- Carries the rubber pads at the end of a gripper finger.
- Datum: centre of the finger's end face, which is 24 mm deep and 22 mm wide. The finger can be drilled; an M8 thread stands 3 mm behind the centre.
- Two pads, 48 mm wide and 60 mm high, face the jar side by side, their centres 28 mm from the middle.
- Jars: round, 250 to 345 mm.
- A thin bracket on the finger reaches 5 mm down into the block, 36 mm to each side and 1 mm behind the centre, on legs 7 x 2 mm, turned 26 degrees with their outer edges towards the jar; they must carry nothing.
- Loads: 1,200 N towards the finger, possibly all on one pad; 450 N down along the pads.
- Worn tips are changed on site.
- 360 a year.

A round jar centres itself in a vee. I tilt each pad face by about 10 degrees, so that jars from 250 to 345 mm touch 21 to 29 mm from the middle, well within the pads.

The block is milled from 6061-T6, 112 mm wide and 60 mm high. One M8 screw through a 9 mm hole holds it, so a tip is changed quickly. One screw can't stop it turning, though: 1,200 N on a single pad makes 33.6 N m. Two 4 mm dowels, 17.2 mm apart across the screw, take that with 1.95 kN each. The push itself adds 600 N to each, so the worse one carries 2.47 kN, or 196 MPa in shear, which is little for a hardened dowel. The dowels are pressed into holes reamed 3.98 mm and stay with the block.

The jar's weight puts only 0.08 MPa of shear on the pads' bond, but glue ages, and a pad that lets go could drop the jar. The lowest 4 mm of each face therefore stands out 2 mm as a ledge, and the pads' backs are stepped to stand on it; 450 N on two ledges is 2.3 MPa.

The bracket's legs stand in slots 14 x 3.5 mm and 6 mm deep, loose all round, so they carry no load.

The model, in CadQuery:

```python
"""Tip block."""

import math
import cadquery as cq

CLEAR = {3: 3.4, 4: 4.5, 5: 5.5, 6: 6.6, 8: 9}
LEAD_IN = 0.5
FINGER_T = 18
BOSS_R = 14
SHANK = (-10, BOSS_R)
SHOE = 2
TIP_X = sum(SHANK) / 2
TIP_H, TIP_BACK, TIP_END, TIP_EDGE, TIP_VEE, TIP_COVE = 60, (14, 11), (1, 56), (-17, 52), -8, 20
LEDGE_W, LEDGE_H = 2, 4  # at the block's lower edge: the pads stand on it, and pass it the jar's weight
PAD_T = 8
STUB_X = 3
EAR_T, EAR_BEND, EAR_ANGLE, EAR_FLAT, EAR_L = 2, 2, 26, FINGER_T / 2 + SHOE, 30  # tip holder; EAR_FLAT is half its flat middle
EAR_LEG = (15, 23)
EAR_SLOT = (3.5, 14, 6)  # in the tip block: width, length, depth
TIP_DOWEL_TIGHT = 3.98
TIP_DOWEL_DEEP = 12
TIP_DOWEL_AT = (5, -7)


def polar(r, angle, w=0):
    """The point r out along a direction and w to its left."""
    c, s = math.cos(math.radians(angle)), math.sin(math.radians(angle))
    return r * c - w * s, r * s + w * c


def heading(p, q):
    return math.degrees(math.atan2(q[1] - p[1], q[0] - p[0]))


def shifted(p, q):
    return p[0] + q[0], p[1] + q[1]


TIP_DOWELS = [(STUB_X + s * TIP_DOWEL_AT[0], s * TIP_DOWEL_AT[1]) for s in (1, -1)]


def outline(points):
    """A polygon; a corner given as (x, y, size) is rounded."""
    sketch = cq.Sketch().polygon([p[:2] for p in [*points, points[0]]])
    for x, y, size in (p for p in points if len(p) > 2):
        sketch = sketch.vertices(cq.selectors.NearestToPointSelector((x, y, 0))).fillet(size).reset()
    return sketch


def folded(half):
    """An outline that is symmetric about y = 0, from its upper half."""
    return [*half, *[(x, -y, *rest) for x, y, *rest in half[::-1] if y]]


EAR_X = SHANK[1] - TIP_X  # the shank's back, from the tip's axis
EAR_START = shifted((EAR_X - EAR_BEND, EAR_FLAT), polar(EAR_BEND, EAR_ANGLE))  # where a wing leaves its bend, on its inner face
VEE_ANGLE = heading((TIP_VEE, 0), TIP_EDGE)

block = (
    cq.Workplane("XY")
    .placeSketch(outline(folded([(*TIP_BACK, 20), (*TIP_END, 2), TIP_EDGE, (TIP_VEE, 0, TIP_COVE)])))
    .extrude(-TIP_H)
)

apex = (TIP_VEE + LEDGE_W / math.sin(math.radians(VEE_ANGLE)), 0)
x, y = shifted(apex, polar(TIP_END[1] + PAD_T, VEE_ANGLE))
pads = (
    cq.Workplane("XY")
    .placeSketch(outline(folded([(*apex, TIP_COVE), (x, y), (x - PAD_T, y)])))
    .extrude(LEDGE_H - TIP_H)
)
block = block.cut(pads)

# the holder's legs stand in these
x, y = shifted(EAR_START, polar((EAR_LEG[1] + EAR_L) / 2, 90 + EAR_ANGLE, -EAR_T / 2))
for s in (1, -1):
    slot = (
        cq.Workplane("XY")
        .pushPoints([(x, s * y)])
        .slot2D(EAR_SLOT[1], EAR_SLOT[0], s * (90 + EAR_ANGLE))
        .extrude(-EAR_SLOT[2])
    )
    block = block.cut(slot)

result = (
    cq.Workplane("XY")
    .add(block.val())
    .pushPoints([(STUB_X, 0)])
    .hole(CLEAR[8])
    .pushPoints(TIP_DOWELS)
    .cskHole(TIP_DOWEL_TIGHT, TIP_DOWEL_TIGHT + 2 * LEAD_IN, 90, TIP_DOWEL_DEEP)
)
```
